Three cross walls divide and close the RF power compartment of a generator. They must hold back 13.56 MHz and its harmonics up to 1 GHz, yet let 10 L/s of cooling air and some cables through. One part has to serve all three places: 1,500 a year.

Measure x from the middle, y rearwards from the wall's own plane and z up from the chassis plate, in mm.

- Chassis plate: M3 threads at x ±62, y 7. The next component behind starts at y 14.5.
- Lid: underside at z 47, M3 screws at x ±62, y -7. The inner faces of its skirts are at x ±95.
- Cable grommets, made for a 14 mm hole in 1 mm sheet: x 0 and ±50, z 13.
- Reached from above, at y -7: M3 pan-head board screws (heads 5.6) at x 0 and ±86, trimmers at x ±12.

Air wants large openings and RF wants short ones. Sixteen upright slots of 6 x 32 mm give 30 cm² together, so 10 L/s passes at 0.010 / 0.0030 = 3.3 m/s. Each slot's length, 32 mm, is about a ninth of the 300 mm wavelength at 1 GHz.

The slots stand in four groups with 2 mm webs. The grommet holes lie between the groups, with 3 mm of metal on each side.

The wall is laser-cut from 1 mm 5052-H32 aluminium, which suits the grommets, and bent to a Z. Its foot points rearwards to the plate's threads and its top flange forwards to the lid's screws. Both reach 14 mm, so the foot stops short of the next component. The top flange takes press nuts, because 1 mm of sheet holds only two turns of M3 thread.

Holes of 6 mm in that flange pass the board screws' heads and a trimming tool. All three walls have the full set, so they are one part. At 189 mm wide, each clears the skirts by 0.5 mm.

The joints must be short too. With screws at x ±62 alone, 124 mm apart, the bare joints with plate and lid could gape between them: 0.41 of the wavelength at 1 GHz, where the air slots keep to a ninth. So the foot has more M3 screws at x ±15 and ±41, clear of the water tube in the plate, and the top flange at x ±20 and ±41. The plate's designer is asked for M3 threads to match at y 7, and the lid's designer for 4 mm holes at y -7: four more of each at every wall. That brings the joints down to about a slot's length, except in the middle of the top flange: the access holes keep the screws there 40 mm apart, and the leak of that joint at 1 GHz is still to be measured.

The bare gap at each skirt would be 47 mm tall, also longer than a slot. So each side edge carries a strip of 3 x 3 mm conductive gasket, stuck with conductive adhesive to the wall's front face, from z 3 up to the top flange and 1.5 mm over the edge. The skirt presses 1 mm into it, and still 0.5 mm if the lid sits right over to one side. The rear face would not do, because the skirts end 2 mm behind the rearmost wall's plane. The skirts are held apart while the lid goes on, so that they don't drag the strips off. The strips are bought, and the model below shows the wall without them.

The part in CadQuery (millimetres):

```python
"""Shield wall."""

import cadquery as cq

FLANGE_EDGE = 7  # from a screw to the edge of its flange
CLEAR = {3: 3.4, 4: 4.5, 5: 5.5}
CLINCH = {3: 4.2, 4: 5.4}
DECK = 8
BOARD_SCREW_X = 86
AMP_X = 50
COUPLER_Y = 58
SHIELD_T = 1
SHIELD_W = 189  # without the gasket strips on the side edges
SHIELD_H = 47
WALL_SCREWS = (-62, -41, -15, 15, 41, 62)  # clear of the water tube in the plate
LID_SCREWS = (-62, -41, -20, 20, 41, 62)  # clear of the access holes
WALL_SLOT, WALL_SLOT_PITCH = (32, 6), 8
COUPLER_TRIMMERS = [(-12, COUPLER_Y), (12, COUPLER_Y)]
GROMMET_D = 14
GROMMET_XS = (-AMP_X, 0, AMP_X)
GROMMET_Z = 21


def holes(plane, places, d, depth=4):
    return plane.pushPoints(places).circle(d / 2).extrude(depth, both=True)


def window(size, radius, places, depth=4):
    return (
        cq.Workplane("XZ")
        .pushPoints(places)
        .rect(*size)
        .extrude(depth, both=True)
        .edges("|Y")
        .fillet(radius)
    )


def folded(points, t, width):
    """A strip of sheet from its outline, bent to an inside radius of one thickness."""
    height = max(z for _, z in points)

    def at_bend(e):
        return abs(e.Center().y) < t

    def inside(e):
        return t / 2 < e.Center().z < height - t / 2

    return (
        cq.Workplane("YZ")
        .polyline(points)
        .close()
        .extrude(width / 2, both=True)
        .edges("|X")
        .filter(lambda e: at_bend(e) and inside(e))
        .fillet(t)
        .edges("|X")
        .filter(lambda e: at_bend(e) and not inside(e))
        .fillet(2 * t)
    )


t, flange = SHIELD_T / 2, 2 * FLANGE_EDGE
slots = [(AMP_X * (i - 1.5) + WALL_SLOT_PITCH * (k - 1.5), SHIELD_H / 2) for i in range(4) for k in range(4)]
access = [-BOARD_SCREW_X, 0, BOARD_SCREW_X, *[x for x, _ in COUPLER_TRIMMERS]]  # to the screws and trimmers under the top flange
outline = [
    (flange, 0),
    (-t, 0),
    (-t, SHIELD_H - SHIELD_T),
    (-flange, SHIELD_H - SHIELD_T),
    (-flange, SHIELD_H),
    (t, SHIELD_H),
    (t, SHIELD_T),
    (flange, SHIELD_T),
]
bottom = cq.Workplane("XY")
top = cq.Workplane("XY", origin=(0, 0, SHIELD_H))
front = cq.Workplane("XZ")

wall = (
    folded(outline, SHIELD_T, SHIELD_W)
    .cut(holes(bottom, [(x, FLANGE_EDGE) for x in WALL_SCREWS], CLEAR[3]))
    .cut(holes(top, [(x, -FLANGE_EDGE) for x in LID_SCREWS], CLINCH[3]))
    .cut(holes(top, [(x, -FLANGE_EDGE) for x in access], 6))
    .cut(window(WALL_SLOT[::-1], 2, slots))
    .cut(holes(front, [(x, GROMMET_Z - DECK) for x in GROMMET_XS], GROMMET_D))
)

result = wall
```
